Behind a small window on the breaker's front, green has to show while the contacts are open and vanish when they close. Design the piece that does it.

It rides on a carrier that turns 21.7 degrees counterclockwise to close, less up to 2.2 degrees of play. From the carrier's pin, contacts open, X forward, Y up, Z along the pin: the carrier's hub is 4.2 in diameter. Its flat side is at Z -4.2, and a fixed boss leaves room down to Z -5.6. A rivet with a 1.8 shank at (13, -2) goes through the carrier and can hold this piece too.

The window spans Y 1.75 to 3.25 and Z -1.3 to 3.7. Its frame's back is at X 19.3. The carrier's own red nose sweeps at radius 17.4 and must stay visible when closed. There is no load beyond the jolt of opening. Make 2,000,000 a year.

It needs its own colour and hardly any strength, so I mould it in green PA6. A flat piece 1.2 mm thick lies against the carrier. Its ring fits round the hub with 0.1 of play, and an eye with a 1.9 hole takes the rivet. Two points of hold keep it from turning on the carrier.

From the eye a tapered web runs forward to a curved vane, 1 mm thick, between radius 17.7 and 18.7. That passes 0.3 in front of the red nose and 0.6 behind the window's frame.

The vane spans 10 degrees about a line 8.2 degrees above the pin. It covers Y 1.0 to 4.3, more than the window on both sides. Across the breaker it reaches Z 4.3, past the window's far edge. Closing lifts it by at least 19.5 degrees, so its lower edge ends above Y 6.5, well clear of the window.

The model, in FreeCAD:

```python
"""Flag."""

from math import asin, atan2, degrees, radians, tan

import FreeCAD as App
import Part
from FreeCAD import Vector

DRAFT = 0.6
PLAY = 0.1
WINDOW = (5, 1.5)
WINDOW_AT = Vector(-1.2, 9.5, 0)
MAIN = Vector(45.5, 7, 0)
JOURNAL_D = 4.2
FLAG_Z = (-5.4, -4.2)
LEVER_PIVOT = Vector(13, -2, 0)
STUD_SHANK = 1.8
FLAG_R = 18.7
FLAG_SPAN = 10

ORIGIN = Vector(0, 0, 0)
X = Vector(1, 0, 0)
Z = Vector(0, 0, 1)


def turn(point, angle):
    return App.Rotation(Z, angle).multVec(point)


GREEN_ANGLE = degrees(asin((WINDOW_AT.y - MAIN.y) / FLAG_R)) + 0.5


def disc(at, d, height):
    return Part.makeCylinder(d / 2, height, at)


def sector(r0, r1, middle, angle, height):
    """A piece of a ring."""
    piece = Part.makeCylinder(r1, height, ORIGIN, Z, angle)
    piece.rotate(ORIGIN, Z, middle - angle / 2)
    return piece.cut(Part.makeCylinder(r0, height, ORIGIN))


def drafted_sector(r0, r1, middle, angle, height):
    """A piece of a ring with draft: all four sides lean inwards from the foot."""
    lean = height * tan(radians(DRAFT))
    piece = Part.makeCone(r1, r1 - lean, height).cut(Part.makeCone(r0, r0 + lean, height))
    for side in (-1, 1):
        # keeps what lies on the inner side of the leaning end face
        keep = Part.makeBox(r1 - r0 + 2, r1, height + 2, Vector(r0 - 1, -r1 if side > 0 else 0, -1))
        keep.rotate(ORIGIN, X, side * DRAFT)
        keep.rotate(ORIGIN, Z, middle + side * angle / 2)
        piece = piece.common(keep)
    return piece


thickness = FLAG_Z[1] - FLAG_Z[0]

arm = Part.makeBox(LEVER_PIVOT.Length, 3, thickness, Vector(0, -1.5, 0))
arm.rotate(ORIGIN, Z, degrees(atan2(LEVER_PIVOT.y, LEVER_PIVOT.x)))

corners = [LEVER_PIVOT + Vector(0, 2, 0), LEVER_PIVOT + Vector(1, -1, 0)]
corners += [turn(Vector(FLAG_R - 0.5, 0, 0), GREEN_ANGLE + a) for a in (-4, 4)]
web = Part.Face(Part.makePolygon(corners + corners[:1])).extrude(Vector(0, 0, thickness))

flag = disc(ORIGIN, JOURNAL_D + 2 * 1.4, thickness).multiFuse([
    arm,
    sector(FLAG_R - 1, FLAG_R, GREEN_ANGLE, FLAG_SPAN, thickness),
    disc(LEVER_PIVOT, 4.8, thickness),
    web,
])
flag = flag.cut(disc(ORIGIN, JOURNAL_D + 2 * PLAY, thickness))
flag = flag.cut(disc(LEVER_PIVOT, STUD_SHANK + PLAY, thickness))
flag = flag.removeSplitter()
flag.translate(Vector(0, 0, FLAG_Z[0]))

vane = drafted_sector(FLAG_R - 1, FLAG_R, GREEN_ANGLE, FLAG_SPAN, WINDOW[0] / 2 - WINDOW_AT.x + 0.6 - FLAG_Z[1])
vane.translate(Vector(0, 0, FLAG_Z[1]))

result = flag.fuse(vane).removeSplitter()
Part.show(result)
```
